Where a filler neck is screwed onto the cover of a mist head, spilled disinfectant must not run inside. Design the seal between the two. All sizes are about the neck's axis.

- The cover is flat there, a painted plastic sheet with a 51 mm hole.
- The neck's flange is flat and 104 mm across.
- Four M4 screws at 44 mm radius, 90° apart, pull the flange down. The cover has 4.5 mm holes for them.
- The seal should take up small unevenness of a vacuum-formed sheet without much screw force.
- It is in contact with hydrogen peroxide solution, and stays in place for years.
- 300 a year.

Two flat faces call for a flat gasket. I cut it with a rule die from 1 mm closed-cell silicone sponge sheet, medium grade. Solid silicone would not do: rubber keeps its volume, and in a ring 26.5 mm wide and 1 mm thick it can't move aside, so four M4 screws would hardly squeeze it. The sponge gives way by a fifth at 0.1 MPa or less. On 6400 mm² that is 640 N, or 160 N for each screw. Its closed cells let no liquid through, and silicone stands the dilute peroxide.

It covers the whole flange, 104 mm outside and 51 mm inside, the same as the cover's hole. Nothing then stands out where dirt could collect, and the flange is supported everywhere, so it doesn't tilt as the screws are tightened.

The screws squeeze it by a fifth, to 0.8 mm: at 0.7 mm pitch, 0.3 of a turn each once the flange touches, and no more. That leaves 0.2 mm to follow an uneven sheet. Four 4.5 mm holes pass the screws and locate the gasket. Outside them 5.75 mm of material remains, and inside them 16.25 mm, so there is an unbroken sealing ring on both sides of the holes.

The part in CadQuery (millimetres):

```python
"""Neck gasket. 1 mm thick; the neck's flange squeezes it by a fifth."""

import cadquery as cq

CLEAR = {3: 3.4, 4: 4.5, 5: 5.5, 6: 6.6, 8: 9.0}  # ISO 273 medium
FILLER_D, FILLER_SCREWS = 50, 44


def make_ring(bore, outside, height):
    return cq.Workplane("XY").circle(outside / 2).circle(bore / 2).extrude(height)


blank = make_ring(FILLER_D + 1, 104, 1)
gasket = blank.cut(
    cq.Workplane("XY")
    .polarArray(FILLER_SCREWS, 45, 360, 4)
    .circle(CLEAR[4] / 2)
    .extrude(1)
)

result = gasket
```
